Short drive shaft for a robot wrist. A toothed-belt pulley drives its outer end; the inner end turns either a reducer's input hub or a mitre gear.

From the inner bearing's inner face, outward positive: 608 bearings (8 mm bore) sit at 0 to 7 and 16 to 23, and a 12 mm shaft seal at 9 to 14. The inner hub fills −14 to 0, the pulley hub 23 to 33.5. Both hubs have 8 mm bores with keyways for 2 × 2 × 8 keys, and each is to be clamped endwise by a 12 mm washer with a 3.2 mm hole.

Peak torque is 1 N m. The belt pulls sideways with up to 180 N, 11.25 mm outside the middle of the outer bearing. Speed reaches 5,700 rpm, in grease on the inner side. The bearings must go on by hand. Two per robot, 1,600 a year.

The seal lip wants a hard, smooth track and the bearings want close seats, so the shaft is turned from C45, induction hardened and ground.

A 12 mm collar from 7 to 16 does two jobs: the seal runs on it, and both bearings' inner rings butt against its ends. The end screws then clamp hub, ring and collar together on each side.

The ends are 7.98 mm, which lets the 8 mm bearings slide on with retaining compound. Bending at the outer bearing is 180 × 11.25 / 50 mm³ = 41 MPa, low for C45.

The shaft runs from −13.5 to 33, so it ends 0.5 mm short of each hub's face. Otherwise the washers would bear on the shaft and clamp nothing. Each end has an M3 thread 7.5 mm deep. Both key seats lie on the same side, so they are milled without turning the shaft.

The part in CadQuery (millimetres):

```python
"""Pulley shaft, along z with outward positive. The inner bearing's inner face, the brief's zero, lies at z = 26."""

import cadquery as cq

SMALL_BOND = 0.02
BEARING_BORE, BEARING_WIDTH = 8, 7
SEAL_BORE = 12
SMALL_KEY = (2, 2, 8)
SHAFT_SHORT = 0.5
SHAFT_D = BEARING_BORE - SMALL_BOND
HUB_FACE = 12
CARTRIDGE_START = 26
PULLEY_Y = 49
PULLEY_FACE = 59.5
COLLAR_FROM = CARTRIDGE_START + BEARING_WIDTH
COLLAR_TO = PULLEY_Y - BEARING_WIDTH
START, END = HUB_FACE + SHAFT_SHORT, PULLEY_FACE - SHAFT_SHORT
EDGE = 0.5  # chamfer

# M3 end threads
THREAD_D, THREAD_DEPTH, PITCH = 3, 7.5, 0.5
TAP_DRILL = THREAD_D - PITCH
DRILLED_DEPTH = THREAD_DEPTH + 2.5 * PITCH


def turned():
    """The shaft with its collar, all free edges chamfered."""
    r, collar = SHAFT_D / 2, SEAL_BORE / 2
    return (
        cq.Workplane("XZ")
        .polyline([
            (0, START),
            (r - EDGE, START),
            (r, START + EDGE),
            (r, COLLAR_FROM),
            (collar - EDGE, COLLAR_FROM),
            (collar, COLLAR_FROM + EDGE),
            (collar, COLLAR_TO - EDGE),
            (collar - EDGE, COLLAR_TO),
            (r, COLLAR_TO),
            (r, END - EDGE),
            (r - EDGE, END),
            (0, END),
        ])
        .close()
        .revolve(360, (0, 0, 0), (0, 1, 0))
    )


def key_seats():
    width, height, length = SMALL_KEY
    floor = BEARING_BORE / 2 + 0.4 * height - height
    return (
        cq.Workplane("YZ", origin=(floor, 0, 0))
        .pushPoints([(0, START + 1.5 + length / 2), (0, END - 1.5 - length / 2)])
        .slot2D(length, width, 90)
        .extrude(height)
    )


def end_thread():
    """A tapped hole going down from the origin."""
    r, drill = THREAD_D / 2, TAP_DRILL / 2
    tip = -DRILLED_DEPTH - 0.6 * drill  # the drill's point
    return (
        cq.Workplane("XZ")
        .polyline([
            (0, tip),
            (0.05, tip),
            (drill, -DRILLED_DEPTH),
            (drill, -THREAD_DEPTH),
            (r, -THREAD_DEPTH),
            (r, 0),
            (0, 0),
        ])
        .close()
        .revolve(360, (0, 0, 0), (0, 1, 0))
    )


result = (
    turned()
    .cut(key_seats())
    .cut(end_thread().rotate((0, 0, 0), (1, 0, 0), 180).translate((0, 0, START)))
    .cut(end_thread().translate((0, 0, END)))
)
```
